A rubber strip, 46 mm wide and 2 mm thick, partly closes the front slot of a lifting column against spatter and is held at each end by one of these brackets, 160 a year. Take the strip's back face and the column's end plate as datums: the strip's single M6 screw sits 40 mm from the end plate, two M6 screws come through the end plate 31 mm behind the strip and 12 mm to each side of its middle, and a bearing housing begins 77 mm behind the strip. At the top of its travel the carriage passes over the bracket with side plates 50 mm apart, and the strip pulls with no more than 50 N.

All three screws arrive from outside, where no one can hold a nut behind them, so the bracket itself has to be the nut. That sets the thickness: 6 mm S235 gives an M6 thread six full turns. The 50 N pull would need far less.

It is a plain angle, laser-cut, bent once and tapped. I make it 46 mm wide, the same as the strip, so it backs the rubber fully and passes between the carriage's plates with 2 mm on each side. The upright leg is 56 mm, which leaves 16 mm beyond the strip's screw. The foot is 44 mm long; it leaves 13 mm beyond the end plate's screws and stays 33 mm short of the bearing housing. The same piece serves at both ends of the column, turned over.

CAD program (build123d, mm):

```python
"""Strip holder."""

import math
from build123d import *

WALL, WALL_R = 6, 8  # the bracket's plate; inside radius of its bend
STRIP_W = 46
STRIP_BOLT = 40
HOLDER_H, HOLDER_L, HOLDER_BOLTS = 56, 44, [(31, -12), (31, 12)]


def bends(points, closed=True):
    """For each corner (point, radius): where its arc starts, passes and ends."""
    out = []
    for k, (p, r) in enumerate(points):
        if not r or not closed and k in (0, len(points) - 1):
            out.append((p, None, p))
            continue
        a, b = (points[k - 1][0] - p).normalized(), (points[(k + 1) % len(points)][0] - p).normalized()
        half = math.acos(max(-1, min(1, a.dot(b)))) / 2
        out.append((p + a * (r / math.tan(half)), p + (a + b).normalized() * (r / math.sin(half) - r), p + b * (r / math.tan(half))))
    return out


def outline(points):
    """A face inside corners (x, y) or (x, y, radius)."""
    corners, edges = bends([(Vector(p[0], p[1]), p[2] if len(p) > 2 else 0) for p in points]), []
    for (a, mid, b), (c, _, _) in zip(corners, corners[1:] + corners[:1]):
        if mid is not None:
            edges.append(Edge.make_three_point_arc(a, mid, b))
        if (c - b).length > 1e-6:
            edges.append(Edge.make_line(b, c))
    face = Face(Wire(edges))
    return face if face.normal_at().Z > 0 else -face


def bent(points, t, r):
    """The section of a bent sheet: one surface runs through the points, the metal lies to its left."""
    ways = [(Vector(*b) - Vector(*a)).normalized() for a, b in zip(points, points[1:])]
    near, far = [], []
    for p, a, b in zip(points, [ways[0], *ways], [*ways, ways[-1]]):
        turn = a.cross(b).Z
        shift = Vector(-a.Y - b.Y, a.X + b.X) * (t / (1 + a.dot(b)))
        near.append((*p, 0 if abs(turn) < 1e-9 else r + t * (turn > 0)))
        far.append((p[0] + shift.X, p[1] + shift.Y, 0 if abs(turn) < 1e-9 else r + t * (turn < 0)))
    return outline(near + far[::-1])


def facing(point, way):
    """A place at the point whose z looks along the way."""
    return Plane(origin=point, z_dir=way).location


def up(points, z):
    return [Pos(x, y, z) for x, y in points]


def cut(places, points):
    tool = Solid.revolve(Plane.XZ * outline(points), 360, Axis.Z)
    add([p * tool for p in places], mode=Mode.SUBTRACT)


def holes(places, d, depth):
    cut(places, [(0, 0), (d / 2, 0), (d / 2, -depth), (0, -depth)])


STRIP_THREAD = [facing((0, 0, STRIP_BOLT), (-1, 0, 0))]

with BuildPart() as part:
    with BuildSketch(Plane.XZ):
        add(bent([(0, HOLDER_H), (0, 0), (HOLDER_L, 0)], WALL, WALL_R))
    extrude(amount=STRIP_W / 2, both=True)
    holes(up(HOLDER_BOLTS, WALL), 6, WALL)
    holes(STRIP_THREAD, 6, WALL)

result = part.part
```
